- Seals a chassis connector against the flat, painted outer wall of an outdoor lamp.
- Datum: the connector's axis.
- Connector: flange 26 × 31 mm; behind it a round body, 23.6 mm across, goes through a 24.2 mm hole in the wall.
- Two M3 screws pull the flange down, at (-9.5, 12) and (9.5, -12) mm.
- The next connector sits 38 mm away along the flange's long side.
- Water jets from any side, -20 to 40 °C, with a warm wall when the lamp is lit.
- Four in every lamp: 16,000 a year.

There is little land to seal on: beside the hole the flange overlaps the wall by only 0.9 mm. A gasket cut to the flange's outline would have webs that thin, and they would tear in handling. So the outline grows to 30 × 35 mm, which leaves 2.9 mm of web at the sides and still 3 mm to the next gasket.

Silicone sheet, 1 mm thick, stays soft in frost and on a warm wall. The screws should squeeze it by about 0.2 mm, or 20%. The centre hole matches the wall's 24.2 mm. The screw holes are 3.2 mm, which leaves 1.6 mm of web between each and the centre hole.

The shape is flat with one thickness, so a steel-rule die cuts it from sheet and no mould is needed. The narrow land at the sides remains the place to watch in a jet test.

The model, in FreeCAD:

```python
"""Socket gasket."""

import FreeCAD as App
import Part
from FreeCAD import Vector

BOARD_HOLE = 3.2
SOCKET_HOLE, SOCKET_FLANGE, SOCKET_EARS = 24.2, (26, 31, 2.5), [(-9.5, 12), (9.5, -12)]  # D-size panel cut-out, 24 at least when coated
SOCKET_GASKET_T = 1
size = (SOCKET_FLANGE[0] + 4, SOCKET_FLANGE[1] + 4)
t = SOCKET_GASKET_T
corner = 4

plate = Part.makeBox(size[0], size[1], t, Vector(-size[0] / 2, -size[1] / 2, 0))
upright = [
    e for e in plate.Edges
    if abs(e.Vertexes[0].Z - e.Vertexes[-1].Z) > t / 2
]
plate = plate.makeFillet(corner, upright)

holes = [Part.makeCylinder(SOCKET_HOLE / 2, t + 2, Vector(0, 0, -1))]
for x, y in SOCKET_EARS:
    holes.append(Part.makeCylinder(BOARD_HOLE / 2, t + 2, Vector(x, y, -1)))

result = plate.cut(holes)
Part.show(result)
```
